Two gears turn in a greased pocket on the side of a welding arm's wrist. Their shafts are 72 mm apart. Design the lid.

Take the rear shaft as origin, u toward the front one. The pocket is a slot of radius 38.5 about both shafts, in a face of radius 50 about both. A 1 mm rubber gasket, 0.8 when clamped, covers that face. M4 threads lie at radius 44: round the rear shaft at 90°, 150°, 210° and 270°, and round the front one at −90°, −30°, 30° and 90°. The gears' end screws come within 2.5 mm of the lid, so its inside must stay flat.

Users fix hose clips to the outside, one over each shaft. A clip has two M4 screws at ±22 across u and a 7 mm peg between them, 4 long. The wrist gets knocked against fixtures. Make 300 a year.

Hose clips need threads, yet no hole may open into the grease. That sets the thickness: 8 mm takes M4 threads 4 deep, whose drilled holes end 2 mm short of the inside. The peg holes, Ø7.2 and 4.5 deep, are blind too. At Ø7 and 4 deep they would leave the clip's peg no play, in width or in depth, and a peg slightly over size would hold the clip off the lid. Their drilled points end 2.2 mm short of the inside.

The lid is milled from 6061-T6 plate, a flat slot shape of 172 × 100 mm that matches the housing's face. Sheet would be lighter, but too thin for blind threads and easily dented by the knocks this place gets.

Eight countersunk M4 screws hold it, so no heads stand out to catch on a fixture. They sit near the middle of the 11.5 mm gasket strip. The outer edge has a 1 mm chamfer, and the inside is left plain and flat to clear the end screws.

The model, in OpenSCAD:

```openscad
// Oval cover.

$fn = 96;
eps = 0.01;

PITCH = 0.7;      // M4
CLEARANCE = 4.5;  // M4

CROSS_X = 72;
OVAL_R = 50;
COVER_THICK = 8;
CHAMFER = 1;

function polar(r, angle, u = 0, v = 0) = [u + r * cos(angle), v + r * sin(angle)];

COVER_POINTS = [
    for (a = [0, 60, 120, 180]) polar(44, a + 90),
    for (a = [0, 60, 120, 180]) polar(44, a - 90, CROSS_X)
];
SCREW_D = 4;
SINK_D = 2.25 * SCREW_D;

THREAD_D = 4;
THREAD_DEPTH = 4;
THREAD_POINTS = [for (u = [0, CROSS_X], v = [-22, 22]) [u, v]];

PEG_HOLE_D = 7.2;  // with play for a peg of 7, 4 long
PEG_HOLE_DEPTH = 4.5;
PEG_POINTS = [for (u = [0, CROSS_X]) [u, 0]];

CONE = 140;  // drill point angle

// Blind hole with a drill point, down from z = 0.
module drill(d, depth) {
    r = d / 2;
    rotate_extrude()
        polygon([[0, eps], [0, -depth - r / tan(CONE / 2)], [r, -depth], [r, eps]]);
}

// Tapped hole at its major diameter, with the pilot hole two pitches deeper.
module tap(d, depth, pitch) {
    pilot = d - pitch;
    drilled = depth + 2 * pitch;
    rotate_extrude()
        polygon([
            [0, eps],
            [0, -drilled - pilot / 2 / tan(CONE / 2)],
            [pilot / 2, -drilled],
            [pilot / 2, -depth],
            [d / 2, -depth],
            [d / 2, eps]
        ]);
}

// Through hole with a 90 degree countersink, down from z = 0.
module countersunk_hole(d, sink_d, thick) {
    r = sink_d / 2;
    translate([0, 0, -thick - eps])
        cylinder(h = thick + 2 * eps, d = d);
    translate([0, 0, -r])
        cylinder(h = r + eps, r1 = 0, r2 = r + eps);
}

module oval_plate() {
    hull()
        for (u = [0, CROSS_X])
            translate([u, 0, 0]) {
                cylinder(h = COVER_THICK - CHAMFER, r = OVAL_R, $fn = 240);
                cylinder(h = COVER_THICK, r = OVAL_R - CHAMFER, $fn = 240);
            }
}

module oval_cover() {
    difference() {
        oval_plate();
        translate([0, 0, COVER_THICK]) {
            for (p = COVER_POINTS)
                translate(p) countersunk_hole(CLEARANCE, SINK_D, COVER_THICK);
            for (p = THREAD_POINTS)
                translate(p) tap(THREAD_D, THREAD_DEPTH, PITCH);
            for (p = PEG_POINTS)
                translate(p) drill(PEG_HOLE_D, PEG_HOLE_DEPTH);
        }
    }
}

oval_cover();
```
